A concrete printing robot of 3.6 t rolls along a site-laid track, and this part is the surface its wheels run on. It lies along the middle of a flat-topped runner 100 mm wide, in track sections 4,021 mm long; that length is two gear racks, whose pitch must carry on into the next section. The steel wheels have a 200 mm tread with flanges 12 mm deep on both sides, 53 mm apart at the tread on the guiding side of the track and 63 mm on the other. One wheel can press with 20 kN, outdoors among grit and splashed concrete, and 80 pieces are needed a year.

The part needs a hard-wearing flat top and straight sides for the flanges, and nothing else, so flat bar sawn to 4,021 mm does the job.

A width of 50 mm leaves 3 mm of play between the guiding flanges and 13 mm between the floating ones, so one size serves both sides. At 30 mm high, the flange tips pass 18 mm above the runner.

The wheel load settles the steel. For 20 kN on a line 50 mm wide under a 100 mm radius, the contact pressure is 0.418 × √(20,000 × 210,000 / (50 × 100)) = 383 MPa. Yielding under a line contact starts near 1.67 times the yield strength, which at this thickness makes 376 MPa for S235, too little, and 576 MPa for S355. Hence S355. It has no holes, since it is welded along the runner.

CAD program (CadQuery, mm):

```python
"""Rail."""

import math
import cadquery as cq

RACK_MODULE = 5
RACK_TEETH = 128
SECTION = 2 * RACK_TEETH * RACK_MODULE * math.pi
RAIL_W = 50
RAIL_H = 30

# A length of bar along x: w along y, h along z.
result = cq.Workplane("XY").box(SECTION, RAIL_W, RAIL_H)
```
